Our robot remembers its position by a small battery board in its base. Fitters should reach the cell by opening one hatch, with the board coming out on the hatch's lid. Please design that lid.

Everything is centred on the opening, which is 98 × 64 mm. The seat round it is 124 × 90 with 6 mm corners, and has four M4 threads on a 111 × 77 rectangle. The board measures 90 × 56 × 1.6 mm, weighs a few tens of grams, and has four holes for M3 on an 80 × 46 rectangle. Its solder side faces the lid and needs at least 5 mm of air.

The hatch is near the floor in a dry, dusty hall, and gets the odd kick. 400 a year.

The lid is a flat plate the size of its seat, 124 × 90 with 6 mm corners, so no edge overhangs for a foot to catch. In 2 mm DC01 it takes a kick over a 98 × 64 opening without much of a dent.

Four 4.5 mm holes match the seat's threads. Four more, of 4.2 mm, lie on the board's 80 × 46 pattern and take press-in standoffs. Those of 8 mm length stand 6 mm proud inside, which gives the solder side its air. The board then passes the opening with 4 mm to spare on every side, so it comes out with the lid without tilting.

The blank is laser cut. The standoff holes are drilled in a jig, because a press fit wants a rounder and truer hole than the laser leaves. Tumbling breaks the edges, and the powder coat is masked at the holes so that the standoffs still fit.

The part in CadQuery (millimetres):

```python
"""Battery cover."""

import cadquery as cq

CLEARANCE = {3: 3.4, 4: 4.5, 5: 5.5, 6: 6.6, 8: 9, 10: 11, 12: 13.5, 14: 15.5, 16: 18}


def corners_of(w, h, x=0, y=0):
    return [(x + i * w / 2, y + j * h / 2) for i, j in ((1, 1), (-1, 1), (-1, -1), (1, -1))]


BATTERY_W = 124
BATTERY_H = 90
BATTERY_RIM = 13
BATTERY_BOLTS = corners_of(BATTERY_W - BATTERY_RIM, BATTERY_H - BATTERY_RIM)
BOARD_W = 90
BOARD_L = 56
STANDOFF_D = 4.2
BOARD_BOLTS = corners_of(BOARD_W - 10, BOARD_L - 10)
COVER_T = 2

cover = (
    cq.Workplane("XY")
    .box(BATTERY_W, BATTERY_H, COVER_T, centered=(True, True, False))
    .edges("|Z")
    .fillet(6)
)
cover = (
    cover.faces(">Z")
    .workplane(origin=(0, 0, COVER_T))
    .pushPoints(BATTERY_BOLTS)
    .hole(CLEARANCE[4])
)
cover = (
    cover.faces(">Z")
    .workplane(origin=(0, 0, COVER_T))
    .pushPoints(BOARD_BOLTS)
    .hole(STANDOFF_D)
)

result = cover
```
